The canopy covers the electronics of a palm-sized quadcopter and keeps its motors seated. Heights count from the body's top face, radii from its axis.

- Body: 34.4 mm across. Two ears at radius 15.5, 8.5 mm wide, with leads rising from them.
- Four motors on the diagonals at radius 33: 7 mm cans, tops at +5. Crashes must not shake them out.
- Arms to the motors, 2 mm wide, leads on top. At radius 22.1 each has an opening on both sides, 1.35 x 2.8 mm, underside at -2.3.
- Two infrared detectors look outward at +5.5, in line with the ears, through this part.
- Two infrared emitters lie farther out on the same line, in sleeves 5.1 mm across, from radius 24.2 to 32.8, tops at +2.55. This part keeps them down. Their legs, 3.4 mm wide in heat-shrink, reach in to radius 19.2 at height 0.
- Leads loop up to +13 within radius 8.5.
- On the axis, a 3.2 mm push button ends at +27.2. A ceiling must not press it. It goes in from below, and a collar 4.6 mm wide, its top at +17.5, keeps it in this part.
- Propellers sweep in to radius 14.1 above +9.5.
- No tools to fit it; moulds without side slides.
- 100,000 a year.

The detectors must see through it and it must snap on, so I choose translucent polypropylene, moulded with 1.05 mm walls. It passes the infrared and bends without cracking.

The bell is wide over the board and narrows to a tower, inside the propellers' sweep. Two hoods cover the ears, and their nearly upright walls give the detectors a square view. From each hood a keeper runs out to radius 28, over the first 3.8 mm of the emitter's sleeve, and a notch under it lets the emitter's legs in.

A finger runs out over each arm, above the leads, and climbs to end 0.2 mm over the motor's can. It overlaps the can by 1.5 mm, enough to stop it lifting. Under each finger two legs reach through the openings beside the arm and catch below. They are 6.5 mm long to the catch and must bend 0.35 mm: 1.5 x 1.05 x 0.35/6.5² = 1.3% strain, easy for this plastic. Blades of the mould's cavity form the barbs from above.

The top has a dish 1.0 mm deep, so the button ends 0.5 mm below its rim. A tube under the dish guides the button with 0.2 mm play a side. It ends at +18, 0.5 mm above the button's collar.

The model, in build123d:

```python
"""Canopy. z runs up the axis; z = 0 lies 6.0 mm above the body's top face, so the brief's heights are z + 6."""

from math import radians, tan
from build123d import *

DRAFT, FINE_DRAFT, SHUT_DRAFT = 1.0, 0.6, 3.0
LAP = 0.1  # how far a feature runs into the one that carries it
DIAGONALS = (45, 135, 225, 315)
CATCH_PLAY = 0.2
BODY_TOP = -6.0
EAR_X = 15.5
OPTIC_Z = -6.0
DUCT_BORE = 3.6
LOOP_R = 22.1
LOOP_W = 6.8
LOOP_Z = -8.3
MOTOR_L = 16.0
MOTOR_Z = -17.0
SLEEVE_D = 5.1
CANOPY_T, CANOPY_R = 1.05, 17.25
CANOPY_LINE = ((17.1, -0.1, 2.0), (11.4, 2.8, 4.0), (6.4, 21.7, 1.8))  # radius, height, rounding
DISH_D, DISH_H, DISH_FLARE = 4.4, 1.0, 60.0  # a dish for the fingertip
HOOD_D, HOOD_TOP, KEEPER_W, KEEPER_TO = 8.3, 2.0, 4.6, 28.0  # over ears and side optics; each side detector looks square through a hood's wall
FINGER_Z, FINGER_TO, LEAD_NOTCH_W = -2.0, 26.5, 2.4  # over the arms
FINGERTIP_Z, FINGERTIP_TO = MOTOR_Z + MOTOR_L + CATCH_PLAY, 31.0  # keeps each motor in its pod
LEG_W, LEG_ROOT, LEG_TIP, LEG_OUT, LEG_BARB, LEG_NOSE = 2.4, 1.05, 0.7, 2.3, 0.4, 1.1
GUIDE_Z = 12.0
BUTTON_D = 3.2
BUTTON_PLAY = 0.2
CANOPY_TOP = CANOPY_LINE[-1][1]


def slope(angle):
    return tan(radians(angle))


def turned(angles):
    return [Rot(0, 0, angle) for angle in angles]


def block(x, y, z):
    """A box between pairs of coordinates."""
    return Solid.make_box(x[1] - x[0], y[1] - y[0], z[1] - z[0], Plane((x[0], y[0], z[0])))


def peg(d, z0, z1, draft=0.0, at=(0, 0)):
    """A round peg, d across at z0, that widens upward by its draft."""
    base = Plane((*at, z0))
    if not draft:
        return Solid.make_cylinder(d / 2, z1 - z0, base)
    return Solid.make_cone(d / 2, d / 2 + (z1 - z0) * slope(draft), z1 - z0, base)


def drafted(x, y, z, x_draft, y_draft, corner=0.0):
    """A block with the plan x, y at its foot; its sides lean outward by their drafts."""
    with BuildPart() as part:
        for level in z:
            with BuildSketch(Plane.XY.offset(level)):
                rise = level - z[0]
                size = x[1] - x[0] + 2 * rise * slope(x_draft), y[1] - y[0] + 2 * rise * slope(y_draft)
                with Locations((sum(x) / 2, sum(y) / 2)):
                    RectangleRounded(*size, corner) if corner else Rectangle(*size)
        loft(ruled=True)
    return part.part


def both(width, middle=0.0):
    return middle - width / 2, middle + width / 2


def side_prism(points, width):
    """An outline in x and z, drawn out to both sides."""
    with BuildPart() as part:
        with BuildSketch(Plane.XZ):
            with BuildLine():
                Polyline(*points, close=True)
            make_face()
        extrude(amount=width / 2, both=True)
    return part.part


def bell(wall=0.0):
    """The canopy's round body, or with a wall the room inside it."""
    with BuildPart() as part:
        with BuildSketch(Plane.XZ) as section:
            right = [(CANOPY_R, BODY_TOP - 2 * CANOPY_T), *[(r, z) for r, z, _ in CANOPY_LINE]]
            Polygon(*right, *[(-r, z) for r, z in right[::-1]], align=None)
            for _, z, rounding in CANOPY_LINE:
                fillet(section.vertices().filter_by_position(Axis.Y, z - 0.01, z + 0.01), rounding)
            if wall:
                offset(amount=-wall)
            with Locations((0, BODY_TOP)):
                Rectangle(2 * CANOPY_R, 2 * CANOPY_TOP, align=(Align.MIN, Align.MIN), mode=Mode.INTERSECT)
        revolve(axis=Axis.Z)
        add(peg(DISH_D, CANOPY_TOP - DISH_H - wall, CANOPY_TOP - wall, DISH_FLARE), mode=Mode.SUBTRACT)
    return part.part


def hoods(wall=0.0):
    """The bulges over the ears, or with a wall the room inside them."""
    hood = peg(HOOD_D - 2 * wall, BODY_TOP, HOOD_TOP - wall, -DRAFT, (EAR_X, 0))
    hood = hood.fillet(1.6 - wall, hood.faces().sort_by(Axis.Z)[-1].edges())
    return [place * hood for place in turned((0, 180))]


def leg_outline():
    """A snap leg beside an arm, as (distance from the arm's middle, z)."""
    catch, top = LOOP_Z - CATCH_PLAY, FINGER_Z + CANOPY_T
    lean = (top - catch) * slope(FINE_DRAFT)
    return [(LEG_OUT - lean - LEG_ROOT, top), (LEG_OUT - LEG_TIP, catch - LEG_NOSE), (LEG_OUT - LAP, catch - LEG_NOSE),
            (LEG_OUT + LEG_BARB, catch - 0.25), (LEG_OUT + LEG_BARB, catch), (LEG_OUT, catch), (LEG_OUT - lean, top)]


FINGER_W = 2 * LEG_OUT - LEG_TIP
KEEPER_Z = OPTIC_Z + SLEEVE_D / 2
GUIDE_D = BUTTON_D + 2 * BUTTON_PLAY


def leg_bounds():
    """The legs narrow toward their tips."""
    return drafted(both(LEG_W, LOOP_R), both(LOOP_W + 2), (LOOP_Z - CATCH_PLAY - LEG_NOSE, FINGER_Z + CANOPY_T), FINE_DRAFT, 0)


def duct_notch():
    """The gap in a hood for a side emitter's legs."""
    return drafted((EAR_X, EAR_X + HOOD_D), both(DUCT_BORE + 2 * LAP), (BODY_TOP, KEEPER_Z), 0, -SHUT_DRAFT)


def lead_notch():
    """The gap in the canopy's skirt for a motor's leads."""
    return drafted((CANOPY_R - 2, CANOPY_R + 1), both(LEAD_NOTCH_W), (BODY_TOP, FINGER_Z), 0, -SHUT_DRAFT)


def finger():
    """Lies over an arm's leads, and climbs at 45 degrees to end over the motor's can."""
    under = [(CANOPY_R - 2, FINGER_Z), (FINGER_TO, FINGER_Z), (FINGER_TO + FINGERTIP_Z - FINGER_Z, FINGERTIP_Z), (FINGERTIP_TO, FINGERTIP_Z)]
    mitre = CANOPY_T * slope(45 / 2)
    over = [(x - back, z + CANOPY_T) for (x, z), back in zip(under, (0, mitre, mitre, 0))]
    return side_prism(under + over[::-1], FINGER_W)


with BuildPart() as part:
    add([bell(), *hoods()])
    with Locations(*turned(DIAGONALS)):
        add(finger())
    with Locations(*turned((0, 180))):
        add(block((EAR_X, KEEPER_TO), both(KEEPER_W), (KEEPER_Z, KEEPER_Z + CANOPY_T)))
    add([bell(CANOPY_T), *hoods(CANOPY_T)], mode=Mode.SUBTRACT)

    # A pair of legs on each finger snaps into the loop beside the arm
    with BuildPart(mode=Mode.PRIVATE) as legs:
        with BuildSketch(Plane.YZ.offset(LOOP_R)):
            Polygon(*leg_outline(), align=None)
            mirror(about=Plane.YZ)
        extrude(amount=LEG_W, both=True)
        add(leg_bounds(), mode=Mode.INTERSECT)
    with Locations(*turned(DIAGONALS)):
        add(legs.part)
        add(lead_notch(), mode=Mode.SUBTRACT)
    with Locations(*turned((0, 180))):
        add(duct_notch(), mode=Mode.SUBTRACT)

    # The button's guide
    add(peg(GUIDE_D + 2 * CANOPY_T, GUIDE_Z, CANOPY_TOP - DISH_H - LAP, FINE_DRAFT))
    add(peg(GUIDE_D + 2 * (CANOPY_TOP - GUIDE_Z) * slope(FINE_DRAFT), GUIDE_Z, CANOPY_TOP, -FINE_DRAFT), mode=Mode.SUBTRACT)

result = part.part
```
